A belt turns the ball nut that lifts a robot's spindle. This part takes the belt's drive to the nut. Heights count from the belt's mid-plane.

- Belt: AT5, 16 mm wide, zero-gap teeth, from a 24-tooth motor pulley. The nut must turn at 3,000 rpm when the motor turns at 5,000.
- Nut: 52 mm outside, lower end at -1 mm, with six M5 threads in that end on a 44 mm circle.
- A 25 mm spindle slides and turns through the middle.
- A separate belt flange, 2 mm thick with a 34 mm bore, lies under the teeth and is held by the same screws.
- Room: a fixed bearing starts at +13 mm; another pulley's top is at -11.5 mm, but inside 62 mm diameter it is open down to -18 mm.
- Peak lifting force 1,300 N at 25 mm of lead.
- Needed: 500 a year.

The speeds ask for 24 × 5,000 / 3,000 = 40 teeth. The peak torque is 1,300 × 0.025 / 2π = 5.2 N m, or 163 N at the belt, which is light work for aluminium. Toothed 6061 bar is sold by length, so I saw off a slice and cut no teeth. It is then bored true to the teeth, because the belt follows them and not the bar's middle.

The toothed face is 17 mm wide, 0.5 mm more than the belt on each side. The nut ends inside that width, so the pulley is a cup: a 52 mm socket, 9.5 mm deep, centres it on the nut, and a 7.5 mm web lies under the nut's end. About 4 mm of metal is left between socket and tooth grooves.

Six 5.5 mm holes in the web take the screws from below. A spigot 1.5 mm high centres the belt flange in its 34 mm bore. The 28 mm hole clears the spindle by 1.5 mm all round.

CAD program (CadQuery, mm):

```python
"""Lift pulley. z = 0 is the lower edge of the teeth, 8.5 mm below the belt's mid-plane.

SCREW_NUT_Z and the z in LIFT count from the underside of the robot's arm.
"""

import math
import cadquery as cq


def ring(count, circle, start=0):
    """Points evenly spaced on a bolt circle."""
    return [polar(circle / 2, start + 360 * k / count) for k in range(count)]


def polar(radius, angle):
    return radius * math.cos(math.radians(angle)), radius * math.sin(math.radians(angle))


CLEAR = {3: 3.4, 4: 4.5, 5: 5.5, 6: 6.6, 8: 9, 10: 10.5, 12: 12.5}
LEAD_IN = 0.5
SLIP = 0.02  # twice this comes off the spigot's radius
SEAL_ROOM = 0.3
BELT_PITCH = 5
BELT_LAND = 0.6
BELT_TOOTH = (3.6, 2.5, 1.2)
BELT_PLAY = 0.5
GROOVE_ROOM = 0.1
LIFT = dict(teeth=40, pinion=24, flange=42, hub=2, belt=138, width=16, z=65, guide=68, guide_t=2, spigot=34)
PULLEY_BORE = 28
PULLEY_SPIGOT = 1.5
NUT_D = 52
PULLEY_SCREWS = ring(6, 44)
SCREW_NUT_Z = 64


def pitch_radius(teeth):
    return teeth * BELT_PITCH / (2 * math.pi)


def tooth_grooves(teeth, length):
    """AT5 zero-gap profile: the flanks are those of the belt's teeth as they lie round the pulley."""
    root, tip, height = BELT_TOOTH
    r = pitch_radius(teeth)
    mouth, floor = [
        cq.Vector(*polar(r - BELT_LAND - depth, math.degrees(width / 2 / r)))
        for width, depth in ((root, 0), (tip, height))
    ]
    flank = [mouth + (floor - mouth) * (depth / height) for depth in (height + GROOVE_ROOM, -BELT_LAND)]
    groove = (
        cq.Workplane("XY")
        .polyline([(p.x, -p.y) for p in flank] + [(p.x, p.y) for p in flank[::-1]])
        .close()
        .extrude(length)
        .val()
    )
    return cq.Workplane("XY").polarArray(0, 0, 360, teeth).eachpoint(lambda loc: groove.moved(loc))


def pulley_face(drive):
    return drive["width"] + 2 * BELT_PLAY


LIFT_WEB = SCREW_NUT_Z - LIFT["z"] + pulley_face(LIFT) / 2

face = pulley_face(LIFT)

# Below the teeth sits the spigot for the flange
spigot = (
    cq.Workplane("XY")
    .circle(LIFT["spigot"] / 2 - 2 * SLIP)
    .extrude(-PULLEY_SPIGOT)
    .faces("<Z")
    .edges()
    .chamfer(SEAL_ROOM)
)

pulley = (
    cq.Workplane("XY")
    .circle(pitch_radius(LIFT["teeth"]) - BELT_LAND)
    .extrude(face)
    .faces(">Z")
    .workplane()
    .hole(NUT_D, face - LIFT_WEB)
    .faces(">Z")
    .edges(cq.selectors.RadiusNthSelector(0))
    .chamfer(LEAD_IN)
    .cut(tooth_grooves(LIFT["teeth"], face))
    .union(spigot)
)

result = (
    pulley.faces(">Z")
    .workplane(origin=(0, 0, face))
    .tag("top")
    .hole(PULLEY_BORE)
    .workplaneFromTagged("top")
    .pushPoints(PULLEY_SCREWS)
    .hole(CLEAR[5])
)
```
